The suction blower turns at 18,000 rpm and must not make the robot's chassis hum. Please design the piece that goes on both sides of each of its three ears, six to a robot, 300,000 a year.

Measured along each screw, from the chassis seat:
- The seat is 8 mm across. A spigot rises 5.0 mm from it, 5.3 mm in diameter at the foot and 5.2 mm at the end.
- The ear is 1.6 mm thick and 9.6 mm wide, with a 5.7 mm hole. It should float in the middle of the spigot's length.
- A steel washer of 9 mm diameter is clamped on the spigot's end.

The blower weighs 165 g. It must not rattle between its mounts when the robot bumps over a threshold.

Spigot and ear leave 5.0 - 1.6 = 3.4 mm, or 1.7 mm on each side. A flat rubber washer 2 mm thick fills that with 15 % of squeeze, so the ear is always held and never touches steel or plastic along the screw.

At a modulus of about 2.5 MPa, the squeeze over the 8 mm seat gives 2.5 x 0.15 x 27 mm² = 10 N. Each ear carries only 0.5 N of the blower's weight, so ordinary bumps don't lift it off.

The hole is 5.4 mm, which slips over the spigot's 5.3 mm foot. The outside is 9.6 mm, the width of the ear.

Both faces are flat and the thickness is constant, so the washer is die cut from sheet. It has no right way up, and the same piece serves above and below the ear.

CAD program (CadQuery, mm):

```python
"""Blower mount."""

import cadquery as cq

SPIGOT_D = 5.2


def washer(d, hole, thickness):
    return cq.Workplane("XY").circle(d / 2).circle(hole / 2).extrude(thickness)


def make_fan_mount():
    return washer(9.6, SPIGOT_D + 0.2, 2)


result = make_fan_mount()
```
